A small robot arm turns on a greased flange, and something has to stop that flange lifting or sliding off its foot. That's your part; 20 a year.

Take the foot's flat rim as z = 0. The rim runs out to 45 mm radius. Inside it a pad of 38.7 mm radius stands 1 mm high, and the flange lies on the pad: 38.6 mm radius, 3 mm thick. Above the flange its hub narrows to 35.3 mm radius. The turning forearm, 45 mm in radius, starts at z 7.6 and mustn't rub. The rim has four 1.75 mm pilot holes, 8.4 mm deep, on a 41.5 mm radius at 45°, for 2.2 mm tapping screws.

The arm can tilt the flange with 1.7 N m. The stacked heights may be out by 0.4 mm, and the flange must still turn with the screws tight. It may rise by up to 1 mm.

The ring must hold the flange without ever clamping it. Its lip therefore sits at z 4.5, 0.5 mm above the flange, which is more than the 0.4 mm scatter and half of the permitted rise.

A bore of 38.8 mm radius centres the ring on the pad and guides the flange with 0.2 mm a side. The lip reaches in to 35.8 mm, 0.5 mm clear of the hub, and is 2.5 mm thick. Under 1.7 N m it sees roughly 1700/76 = 22 N. The screw heads are sunk 1.8 mm, clear of the forearm. The top ends at z 7.0, 0.6 mm below the forearm. With a gap of only 0.3 mm, the 0.4 mm scatter could close it and make them rub by 0.1 mm. The 0.6 mm keeps 0.2 mm at worst, of which tilting takes under 0.1 mm.

It is printed solid in PLA with 0.1 mm layers, top face down. The lip's bearing face then comes out as a top layer and needs no support. Only the counterbores do.

The part in OpenSCAD (millimetres):

```openscad
// Keeper ring. The band on the foot, whose rim lies at z = 65 (CUP_H) here. Its bore centres the flange, and its lip holds it down.

$fn = 256;

SMALL_TAP_CLEAR = 2.5;
SMALL_HEAD_BORE = 4.6;
ARM_R = 45;
CUP_H = 65;
THRUST_Z = CUP_H + 1;
FLANGE_R = 38.6;
FLANGE_T = 3;
LIP_R = 35.8;
ROLL_PLAY = 0.2;
SEAM = 0.6;  // below the turning forearm, more than the 0.4 that the stacked heights may be out
END_PLAY = 0.5;  // between the flange and the ring's lip, so that the ring's screws never clamp it
KEEPER_SCREW_R = 41.5;
KEEPER_SCREW_Z = CUP_H + 5.2;
BAND_H = 7.6;
ARM_Z = CUP_H + BAND_H;

bore = FLANGE_R + ROLL_PLAY;
lip = THRUST_Z + FLANGE_T + END_PLAY;
top = ARM_Z - SEAM;
edge = 0.3;  // chamfer
eps = 0.01;

module section() {
    polygon([
        [bore, CUP_H + edge], [bore + edge, CUP_H],
        [ARM_R - edge, CUP_H], [ARM_R, CUP_H + edge],
        [ARM_R, top - edge], [ARM_R - edge, top],
        [LIP_R + edge, top], [LIP_R, top - edge],
        [LIP_R, lip + edge], [LIP_R + edge, lip],
        [bore, lip]
    ]);
}

module screw_hole() {
    translate([0, 0, CUP_H - eps])
        cylinder(d = SMALL_TAP_CLEAR, h = top - CUP_H + 2 * eps, $fn = 96);
    translate([0, 0, KEEPER_SCREW_Z])
        cylinder(d = SMALL_HEAD_BORE, h = top - KEEPER_SCREW_Z + eps, $fn = 96);
}

difference() {
    rotate_extrude() section();
    for (angle = [45:90:315])
        rotate([0, 0, angle])
            translate([KEEPER_SCREW_R, 0, 0])
                screw_hole();
}
```
